The cart's two headlamps are bought units, and branches will scrape along them. We want a coloured ring that guards each lamp's edge and finishes the hole in the panel.

From the panel's outer face: the panel is 2 mm sheet with a 40.5 mm hole. The lamp has a 58 mm head, 19 mm tall, and behind it an M40 x 1.5 threaded body 22 mm long that takes a 6 mm ring nut from inside. A ledge sticks out 58 mm below the lamp's centre. The beam must not be shaded. Expect rain, dust and knocks. A hundred a year.

I turn a shallow cup from 6061 and paint it. At 100 a year that needs no tool, and aluminium stands a knock better than a thin printed ring.

The cup needs no screws of its own. Its 3 mm floor has a 40.5 mm hole and lies between lamp head and panel, so the lamp's ring nut clamps it. Floor, panel and nut use 11 of the 22 mm of thread.

The inside is 58.4 mm, 0.2 mm clear of the lamp all round. The outside is 69 mm, which leaves a 5.3 mm wall to take branches and stays 23 mm above the ledge. It is 22 mm deep, 3 mm of floor and 19 mm of lamp: its rim is flush with the lamp's front and shades nothing. A cup 18 mm deep would leave the lamp's front 4 mm, edge included, bare to the branches that the ring should keep off. A 1.5 mm chamfer on the outer rim lets twigs slide off.

The model, in build123d:

```python
"""Lamp bezel."""

from build123d import *

def section(*corners):
    """Half section for a revolve about z; a corner is (diameter, z) or (diameter, z, chamfer)."""
    points, out = [Vector(c[0] / 2, c[1]) for c in corners], []
    for k, (corner, here) in enumerate(zip(corners, points)):
        ends = (points[k - 1], points[(k + 1) % len(points)])
        out += [here + (end - here).normalized() * corner[2] for end in ends] if len(corner) > 2 else [here]
    with BuildSketch(Plane.XZ) as half:
        outline(*out)
    return half.sketch


def outline(*points, mode=Mode.ADD):
    """A polygon in the open sketch, whichever way round its corners are listed."""
    points = [tuple(p)[:2] for p in points]
    area = sum(a[0] * b[1] - a[1] * b[0] for a, b in zip(points, points[1:] + points[:1]))
    return Polygon(*(points if area > 0 else points[::-1]), align=None, mode=mode)


LEAD_IN = 0.3
LAMP_D = 58
BEZEL_D = 69

with BuildPart() as bezel:
    revolve(section((40.5, 0), (BEZEL_D, 0, LEAD_IN), (BEZEL_D, 22, 1.5), (LAMP_D + 0.4, 22, 0.5), (LAMP_D + 0.4, 3), (40.5, 3)), Axis.Z)  # the rim is flush with the lamp's front

result = bezel.part
```
